On top of a 40 mm square steel post, a vibrating feeder stands on three rubber mounts, 20 mm across with M6 threads, on a 72 mm circle round the post's axis; the first lies on the x axis. Pins leave the bowl through an upright steel tube, 8 mm outside, whose centre is 63.8 mm from the same axis along y, and the tube's height must be adjustable and then stay put. A hand may push the bowl with 100 N at 121 mm above this part. One is needed a year, indoors.

The three mounts set the size. The outermost ends 46 mm from the axis, so the plate is 92 mm square. Its 6.6 mm holes lie outside the post, where a key reaches the screws from below.

A push on the bowl tips it with 12.1 N m. Between one mount at 36 mm and two at -18 mm that is 224 N, acting 16 mm outside the post's face. On a strip as wide as the post, 6 mm of steel sees 3,600 / (40 x 6² / 6) = 15 MPa.

A tab 24 mm wide reaches out to 75.8 mm and holds the feed tube in an 8.1 mm hole. An M3 thread from the tab's end runs into that hole, so a screw clamps the tube at any height; the thread also needs the 6 mm thickness.

The plate is S235, to be welded to the post. It is cut by laser, drilled in a jig and painted after welding. The tube's hole and its M3 thread are plugged for the painting, since a coat of 0.06 mm all round would take 0.12 mm from the hole, and the tube has only 0.1 mm of play.

The part in FreeCAD (millimetres):

```python
"""Post head."""

import math
import FreeCAD as App
import Part
from FreeCAD import Vector

UP = Vector(0, 0, 1)
FRONT = Vector(0, -1, 0)
CLEARANCE = {3: 3.4, 4: 4.5, 5: 5.5, 6: 6.6, 8: 9.0, 12: 13.5}
POST_HEAD, POST_HEAD_T = 92, 6
POST_TAB = 12
MOUNT_PCD = 72
TRACK_R = 45
TRACK_W = 8
TRACK_HALVES = 5
GROOVE_OUT = 0.8
OUTLET_R = TRACK_R + TRACK_W * (TRACK_HALVES - 0.5) / 2 + GROOVE_OUT
FEED_TUBE_D = 8


def circle_of(d, count, start=0):
    angles = [math.radians(start + 360 * k / count) for k in range(count)]
    return [Vector(d / 2 * math.cos(a), d / 2 * math.sin(a), 0) for a in angles]


def plate(corners, thickness, holes=(), radius=0):
    points = [Vector(x, y, 0) for x, y in corners]
    part = Part.Face(Part.makePolygon(points + points[:1])).extrude(UP * thickness)
    if radius:
        upright = [e for e in part.Edges if e.BoundBox.ZLength > thickness / 2]
        part = part.makeFillet(radius, upright)
    return part.cut(list(holes))


POST_HEAD_HOLES = [Part.makeCylinder(CLEARANCE[6] / 2, POST_HEAD_T, at, UP) for at in circle_of(MOUNT_PCD, 3)]
POST_HEAD_HOLES += [
    Part.makeCylinder((FEED_TUBE_D + 0.1) / 2, POST_HEAD_T, Vector(0, OUTLET_R, 0), UP),
    Part.makeCylinder(3 / 2, 10, Vector(0, OUTLET_R + POST_TAB, POST_HEAD_T / 2), FRONT),
]

half, end = POST_HEAD / 2, OUTLET_R + POST_TAB

result = plate([(-half, -half), (half, -half), (half, half), (POST_TAB, half), (POST_TAB, end), (-POST_TAB, end), (-POST_TAB, half), (-half, half)], POST_HEAD_T, POST_HEAD_HOLES, 5)
Part.show(result)
```
